The side table of our grill cart has slats across two brackets; three of them are this plain part, so 60,000 a year.

Datum is the top of the brackets' flanges. The flanges' outer edges are 491.4 mm apart and their inner edges 445 mm. The slat lies across both and is welded to them. Slats are 117 mm apart, centre to centre. The one nearest the firebox has its centre 32 mm from the hot end wall and must not touch it.

Someone will put 10 kg on the middle of a single slat, and it must not stay bent. Hands and cloths run along edges and ends, so no raw edge may show on top. Rain must not collect. It is coated with the table after welding.

A shallow pan turned upside down has smooth edges on all four sides, sheds rain and puts its cut edge underneath. It is drawn from 0.8 mm DC01, with 5 mm corners and a 2 mm edge radius.

It is 62 mm wide, which leaves 1 mm to the firebox wall. At 496 mm long it stands 2.3 mm past each bracket and hides the flange's edge.

Depth is set by the load. 100 N in the middle of the 445 mm span gives 11.1 N m. With 15 mm walls the section modulus is about 103 mm³, so the stress is near 110 MPa, against roughly 200 where this steel yields. That treats the ends as free, while the welds hold them partly.

Both long walls reach the flanges, so each can be welded down and the slat cannot rock.

The model, in CadQuery:

```python
"""Shelf slat, drawn upside down: its top face lies on z = 0, and the open edge at z = 15 is the one that lands on the brackets' flanges."""

import cadquery as cq

T = 0.8
SLAT_W = 62
SLAT_H = 15
SHELF_L = 496

slat = (
    cq.Workplane("XY")
    .box(SHELF_L, SLAT_W, SLAT_H, centered=(True, True, False))
    .edges("|Z")
    .fillet(5)
    .faces("<Z")
    .edges()
    .fillet(2)
    .faces(">Z")
    .shell(-T)
)

result = slat
```
